In a set of heated petal-shaping balls, this one fills the step between 6 and 10 mm.

- Ball between 7 and 9 mm across, smooth enough not to snag silk.
- It screws onto a 6 mm stem. Taking the stem's shoulder as datum, an M3 x 0.5 stud stands 5 mm high. Its first 1.2 mm is a relief 2.3 mm across, and its last 0.35 mm is chamfered.
- The shoulder's outer edge is broken by 0.15 mm. It must meet the head squarely, since heat and push pass through it.
- Tightening torque 0.4 N m; working push 30 N, along or across, at 200 °C.
- 150 needed a year.

Fitting a 5 mm stud into so small a ball is the problem. A tap's lead takes 2.5 pitches, or 1.25 mm, so the hole is tapped 6.3 mm deep to give 5.05 mm of full thread. It is drilled to 7.1 mm, and the drill's point reaches 7.55 mm.

An 8 mm ball cut off at a 6 mm seat is only 6.65 mm high, so the drill would come through. A 1.8 mm collar, 6 mm across like the stem, raises the top to 8.45 mm and leaves 0.9 mm at the crown. A 1 mm radius blends collar and ball.

The head is drilled, tapped and profiled from free-cutting brass C360 bar, then polished. The seat is flat, and a 0.1 mm chamfer at the thread's mouth keeps the tap's burr off it.

The part in CadQuery (millimetres):

```python
"""Head 8."""

from math import radians, sqrt, tan
import cadquery as cq

SHANK_D = 6  # the stem's diameter, which the collar and its seat match
M3 = dict(d=3, drill=2.5)
DRILL_POINT = 140
THREAD_MOUTH = 0.1  # chamfer that keeps the tap's burr off a head's seat
HEAD_8 = dict(d=8, collar=1.8, thread=M3, tapped=6.3, drilled=7.1)  # depths leave room for a tap's lead of 2.5 pitches
COLLAR_R = 1


def drop(ball_d, neck_d):
    """How far under its centre a ball meets its neck."""
    return sqrt(ball_d**2 - neck_d**2) / 2


def drill_point(d):
    return d / 2 / tan(radians(DRILL_POINT / 2))


def ball_profile(d, centre, neck_d, neck_r):
    """Half section of a ball on a straight neck that rises from z = 0."""
    # the neck's fillet is centred at (fillet_x, centre - fillet_drop)
    fillet_x = neck_d / 2 + neck_r
    fillet_drop = sqrt((d / 2 + neck_r) ** 2 - fillet_x**2)
    on_ball = d / (d + 2 * neck_r)
    return (
        cq.Workplane("XZ")
        .lineTo(neck_d / 2, 0)
        .lineTo(neck_d / 2, centre - fillet_drop)
        .tangentArcPoint((fillet_x * on_ball, centre - fillet_drop * on_ball), relative=False)
        .threePointArc((d / 2, centre), (0, centre + d / 2))
        .close()
    )


head = HEAD_8

thread, centre = head["thread"], head["collar"] + drop(head["d"], SHANK_D)
piece = ball_profile(head["d"], centre, SHANK_D, COLLAR_R).revolve(360, (0, 0, 0), (0, 1, 0))

# tapped hole with its chamfered mouth and drill point
bore = (
    cq.Workplane("XZ")
    .polyline([
        (0, 0),
        (thread["d"] / 2 + THREAD_MOUTH, 0),
        (thread["d"] / 2, THREAD_MOUTH),
        (thread["d"] / 2, head["tapped"]),
        (thread["drill"] / 2, head["tapped"]),
        (thread["drill"] / 2, head["drilled"]),
        (0, head["drilled"] + drill_point(thread["drill"])),
    ])
    .close()
    .revolve(360, (0, 0, 0), (0, 1, 0))
)

result = piece.cut(bore)
```
